The drive wheel of a driverless truck is steered through a large gear fixed round the neck of its gearbox. Design that gear.

- It turns through ±90° at up to 60°/s. Peak torque about the steering axis is 580 Nm.
- It meshes with an 18-tooth pinion of module 3, 20° pressure angle, 171 mm from the steering axis. A light encoder pinion of the same size runs elsewhere on it.
- It sits on a gearbox flange, round a neck 199.9 mm in diameter. The flange has eight M10 threads on a 224 mm circle.
- A slewing bearing's inner ring, 200 by 248 mm, lies on top and is clamped by the same screws. The fixed outer ring, 300 mm across, starts 10 mm higher than the inner one.
- Dust and splashes from the floor; 150 a year.

The centre distance fixes the count: 2 × 171 / 3 − 18 = 96 teeth, on a pitch diameter of 288 mm. The peak tooth force is 580 / 0.144 = 4.0 kN. With a face 25 mm wide and a form factor near 0.45, the root sees 4,030 / (25 × 3 × 0.45) = 119 MPa, modest for 42CrMo4.

I turn it from a rolled ring, which wastes less than a disc, then drill and hob it. Teeth go all the way round although the steering pinion uses only half of them: hobbing does that anyway, and the gear needs no timing at assembly.

The bore is 200 mm and centres on the neck, with a 1 mm lead-in at the bottom. Eight 11 mm holes let the bearing's screws pass through into the flange, so gear and inner ring are clamped in one stack. Outside the holes, almost 23 mm of solid rim remain under the tooth roots. Each tooth is thinned by 0.15 mm for backlash. Blackening doesn't build up on the flanks, but against splashes it keeps rust off only under oil or grease. So the gear is oiled after blackening, and its teeth are greased at assembly and again at each service, once the old grease has been wiped off with its dust.

CAD program (FreeCAD, mm):

```python
"""Ring gear."""

import FreeCAD as App
import Part
from FreeCAD import Vector
from math import acos, cos, degrees, pi, radians, sin, tan

CLEAR = {3: 3.4, 4: 4.5, 5: 5.5, 6: 6.6, 8: 9, 10: 11, 12: 13.5, 16: 17.5, 20: 22}


def polar(r, angle):
    return Vector(r * cos(radians(angle)), r * sin(radians(angle)), 0)


def circle_of(count, r, first=0):
    return [polar(r, first + 360 * k / count) for k in range(count)]


MODULE = 3
RING_TEETH = 96
BACKLASH = 0.15
RING_W = 25
NECK_D = 200
RING_BOLTS = circle_of(8, 112, 22.5)


def profile(*points):
    """A half section through (diameter, z), to be revolved about Z."""
    corners = [Vector(d / 2, 0, z) for d, z in points]
    return Part.Face(Part.makePolygon(corners + corners[:1]))


def holes(points, d, depth):
    return [Part.makeCylinder(d / 2, depth, p) for p in points]


def teeth(count):
    """A 20 degree involute spur gear with a tooth on +X."""
    pitch, angle = MODULE * count / 2, radians(20)
    base, root, tip = pitch * cos(angle), pitch - 1.25 * MODULE, pitch + MODULE
    involute = lambda a: tan(a) - a
    half = lambda r: degrees((pi * MODULE / 2 - BACKLASH) / (2 * pitch) + involute(angle) - involute(acos(base / r)))
    # the root lies outside the base circle, so the flanks are involute all the way
    flank = [root + (tip - root) * f for f in (0, 0.1, 0.3, 0.65, 1)]
    step = 360 / count
    edges = []
    for k in range(count):
        middle = k * step
        up = [polar(r, middle - half(r)) for r in flank]
        down = [polar(r, middle + half(r)) for r in reversed(flank)]
        arcs = [
            up[:3],
            up[2:],
            (up[-1], polar(tip, middle), down[0]),
            down[:3],
            down[2:],
            (down[-1], polar(root, middle + step / 2), polar(root, middle + step - half(root))),
        ]
        edges += [Part.Arc(*points).toShape() for points in arcs]
    return Part.Face(Part.Wire(edges))


gear = teeth(RING_TEETH).extrude(Vector(0, 0, RING_W))
bore = profile((0, 0), (NECK_D + 2, 0), (NECK_D, 1), (NECK_D, RING_W - 0.5), (NECK_D + 1, RING_W), (0, RING_W))
gear = gear.cut(bore.revolve(Vector(0, 0, 0), Vector(0, 0, 1), 360))
gear = gear.cut(holes(RING_BOLTS, CLEAR[10], RING_W))

result = gear
Part.show(result)
```
